- Ties the rear lower corners of a drone's camera cage together and to the deck above.
- Datum: the deck's underside, on the centreline; x across, y aft, z up.
- Deck: 2 mm thick, with M3 nuts on its top at x = ±5, y = 0. Their threads end 3.5 mm above the deck's underside.
- Cage sides: 3 mm sheets whose inner faces must stand 35 mm apart, just clear of the deck's edges. An M3 x 8 screw comes through each at y = 0, z = -4.
- A screw head, 4.2 mm across and 1.8 mm high, sits under the deck at x = -14, y = 4.
- The ground is 14 mm below the datum.
- It takes knocks on the nose, and the side screws are undone for repairs.
- Yearly need: 300.

The cage sides need square, hard faces exactly 35 mm apart, and the deck needs a flat one. A round bar would give only a line of contact under the deck, so this is a rectangular bar, 35 x 6 x 7 mm, milled from 7075-T6 and anodised.

Two 3.2 mm holes run up through it at x = ±5. With 7 mm of bar and 2 mm of deck, an M3 x 10 screw ends 0.5 mm below the nut's top. The 6 mm width leaves 1.4 mm beside each hole.

Each end is tapped M3, 6 mm deep, which takes the 5 mm of screw that comes through the side. The drilling stops 2.9 mm short of the upright hole.

The neighbouring screw head overlaps the bar's rear edge, so a 5 mm round relief, 2 mm deep, makes room for it. It stops 0.5 mm above the end thread.

The part in build123d (millimetres):

```python
"""Cage anchor. The cage's rear bar: the sides are screwed to its ends, and it to the main plate, whose underside is z = 0"""

from build123d import *

DOWN = (Align.CENTER, Align.CENTER, Align.MAX)
SIDES = (1, -1)
M3_CLEAR = 3.2
ARM_Z, ARM_T = 9, 5
BOTTOM_T = 2
POST_THREAD = 6
BOTTOM_Z = ARM_Z - BOTTOM_T
MAIN_Z = ARM_Z + ARM_T
BAR_L = 35
ANCHOR_Y = -51.5
ANCHOR_Z = 10
ANCHOR_W, ANCHOR_H, ANCHOR_PITCH, ANCHOR_RELIEF = 6, MAIN_Z - BOTTOM_Z, 10, (5, 2)  # the rear bar is screwed under the main plate; across and deep of its relief for the bracket's screw
BRACKET_SCREWS = [(-14, -47.5), (7, -68.1)]
ANCHOR_RELIEF_AT = (BRACKET_SCREWS[0][0], BRACKET_SCREWS[0][1] - ANCHOR_Y)

with BuildPart() as anchor:
    Box(BAR_L, ANCHOR_W, ANCHOR_H, align=DOWN)
    with GridLocations(ANCHOR_PITCH, 0, 2, 1):
        Hole(M3_CLEAR / 2)
    with Locations(ANCHOR_RELIEF_AT):
        Hole(ANCHOR_RELIEF[0] / 2, ANCHOR_RELIEF[1])
    with Locations(*[Plane((side * BAR_L / 2, 0, ANCHOR_Z - MAIN_Z), z_dir=(side, 0, 0)) for side in SIDES]):
        Hole(1.5, POST_THREAD)
        Hole(1.25, POST_THREAD + 2)

result = anchor.part
```
